- Four of these hang a payload under a drone, from two level tubes.
- Datum: the tube's axis, along x; y points outward, z up. The tube is aluminium 6061-T6, 12 mm outside with a 1 mm wall, and must be neither drilled nor crushed.
- Below, a flat plate meets the piece at z = -66. Two M3 screws come up through it at y = 14 and 24. They are undone often.
- The battery's tray begins 22 mm inward of the tube's axis.
- A bought aerial clip pushes into a slot of 13 x 6 mm, upright, in a wall 2.4 mm thick, at y = 12, z = -23.
- Load: a hard landing pulls with 105 N on each if all four share evenly; allow 200 N.
- Outdoors, 0 to 40 °C. 8,000 a year.

The tube can't be drilled, so the piece grips it: a ring, slit on top and closed by one M3 screw into a brass insert. Draft narrows its bore from 12.15 mm at the ends to 12.05 mm in the middle, so it grips first on a narrow band there, not over its whole 10 mm. That does not dent the tube: the bore's flanks slope by only 0.6°, the nylon gives before the aluminium, and 0.05 mm of play leaves the tube hardly any room to go out of round.

From the ring a flat body 10 mm thick reaches out and down to the foot. The foot has two brass inserts 6 mm long, since threads in nylon would wear out when the payload comes off often.

I mould it in PA6-GF30, parted across the tube's axis, with a slide for the foot's holes. A large window lightens the lower half and leaves two flanks 10 mm wide, the inner about 3.5 mm thick at its thinnest and the outer 4 mm. The upper half is recessed from both sides to a 2.4 mm web, which keeps the walls even and takes the aerial clip's slot.

CAD program (FreeCAD, mm):

```python
"""Hanger."""

import math
import FreeCAD as App
import Part
from FreeCAD import Vector

DRAFT, LEAD_IN = 1, 0.5
M3_CLEAR = 3.4
RAIL_D = 12
SLIT = 1.2
CLAMP_R = 9
CLAMP_LUG = 4.8
CLAMP_SCREW_Z = 11.5
CLAMP_FOOT, CLAMP_FOOT_HALF, FOOT_INSERT = 5, 9, 6  # two screws in brass inserts
HANGER_W = 10
HANGER_FOOT = (19, -66)
HANGER_SLOT, HANGER_WEB = (12, -23, 13, 6), 1.2  # y, z, length, width; half the thickness of the web round it
tan = lambda a: math.tan(math.radians(a))
BOTH = (1, -1)
X = Vector(1, 0, 0)


def outline(corners, x, inset=0):
    """A wire across x from corners (y, z) or (y, z, radius), moved inwards by the inset."""
    if sum(a[0] * b[1] - a[1] * b[0] for a, b in zip(corners, corners[1:] + corners[:1])) < 0:
        corners = corners[::-1]
    points = [Vector(x, c[0], c[1]) for c in corners]
    normals = [X.cross((b - a).normalize()) for a, b in zip(points, points[1:] + points[:1])]
    bends = []
    for i, corner in enumerate(corners):
        n1, n2 = normals[i - 1], normals[i]
        inwards = (n1 + n2) * (1 / (1 + n1.dot(n2)))
        if len(corner) == 3:
            centre, r = points[i] + inwards * corner[2], corner[2] - inset
            bends.append([centre - n1 * r, centre - (n1 + n2).normalize() * r, centre - n2 * r])
        else:
            bends.append([points[i] + inwards * inset])
    edges = []
    for bend, following in zip(bends, bends[1:] + bends[:1]):
        if len(bend) == 3:
            edges.append(Part.Arc(*bend).toShape())
        edges.append(Part.LineSegment(bend[-1], following[0]).toShape())
    return Part.Wire(edges)


def oblong(y0, y1, z0, z1, radius=0):
    return [(y, z, radius) if radius else (y, z) for y, z in ((y0, z0), (y1, z0), (y1, z1), (y0, z1))]


def prism(corners, start, end):
    """A solid along x from start to end; it narrows by the draft."""
    inset = abs(end - start) * tan(DRAFT)
    return Part.makeLoft([outline(corners, start), outline(corners, end, inset)], True, True)


def slot(y, z, length, width, start, end):
    """An upright slot along x from start to end; it narrows by the draft."""
    s = (length - width) / 2
    wires = []
    for x, r in ((start, width / 2), (end, width / 2 - abs(end - start) * tan(DRAFT))):
        a, b = Vector(x, y + r, z - s), Vector(x, y + r, z + s)
        c, d = Vector(x, y - r, z + s), Vector(x, y - r, z - s)
        wires.append(Part.Wire([
            Part.LineSegment(a, b).toShape(),
            Part.Arc(b, Vector(x, y, z + s + r), c).toShape(),
            Part.LineSegment(c, d).toShape(),
            Part.Arc(d, Vector(x, y, z - s - r), a).toShape(),
        ]))
    return Part.makeLoft(wires, True, True)


def make_hanger():
    """A slit ring about x on a body that ends in a foot, which two screws fix to a plate."""
    (y, z), half = HANGER_FOOT, CLAMP_FOOT_HALF
    w = HANGER_W / 2
    body = [(-7.5, 0), (-7.5, -38, 4), (y - half, z + 8), (y - half, z - 1), (y + half, z - 1), (y + half, z + 8), (31, -38, 4), (31, -8, 4), (6, -4)]
    lug = oblong(-CLAMP_LUG, CLAMP_LUG, 0, CLAMP_SCREW_Z + 3.6, 1.5)
    windows = [
        oblong(-SLIT / 2 - 0.1, SLIT / 2 + 0.1, 0, 20),
        [(-2, -39, 1), (26.8, -39, 1), (y + 5.2, z + 10, 1.2), (y - 5.5, z + 10, 1.2)],
    ]
    recesses = [
        oblong(y - 1.4, y + 1.4, z + 1.8, z + FOOT_INSERT + 1, 0.6),
        [(-4.5, -9.5, 2), (8, -8, 2), (28, -11, 2), (28, -36, 2), (-4.5, -36, 2)],
    ]

    # one side of the parting plane
    side = Part.makeCone(CLAMP_R, CLAMP_R - w * tan(DRAFT), w, Vector(0, 0, 0), X)
    side = side.multiFuse([prism(lug, 0, w), prism(body, 0, w)]).removeSplitter()
    side = side.cut(Part.makeBox(20, 40, 10, Vector(-10, 0, z - 10)))

    # the bore and its lead-in
    bore_r = (RAIL_D + 0.15) / 2
    mouth_r, lead = bore_r + LEAD_IN, LEAD_IN + 0.2
    side = side.cut(Part.makeCone(bore_r - w * tan(0.6), bore_r, w, Vector(0, 0, 0), X))
    side = side.cut(Part.makeCone(mouth_r - lead, mouth_r, lead, Vector(w - lead, 0, 0), X))

    for window in windows:
        side = side.cut(prism(window, w, 0))
    side = side.cut(slot(*HANGER_SLOT, w, 0))
    for recess in recesses:
        side = side.cut(prism(recess, w, HANGER_WEB))

    hanger = side.fuse(side.mirror(Vector(0, 0, 0), X)).removeSplitter()

    # foot screws, then the clamp screw: clear in one lug, 4 mm in the other
    holes = [Part.makeCylinder(2, FOOT_INSERT + 1, Vector(0, y + s * CLAMP_FOOT, z)) for s in BOTH]
    holes.append(Part.makeCylinder(M3_CLEAR / 2, 4.6 + 0.5, Vector(0, CLAMP_LUG + 0.5, CLAMP_SCREW_Z), Vector(0, -1, 0)))
    holes.append(Part.makeCylinder(2, 4.3 + 0.5, Vector(0, -CLAMP_LUG - 0.5, CLAMP_SCREW_Z), Vector(0, 1, 0)))
    for hole in holes:
        hanger = hanger.cut(hole)
    return hanger


result = make_hanger()
Part.show(result)
```
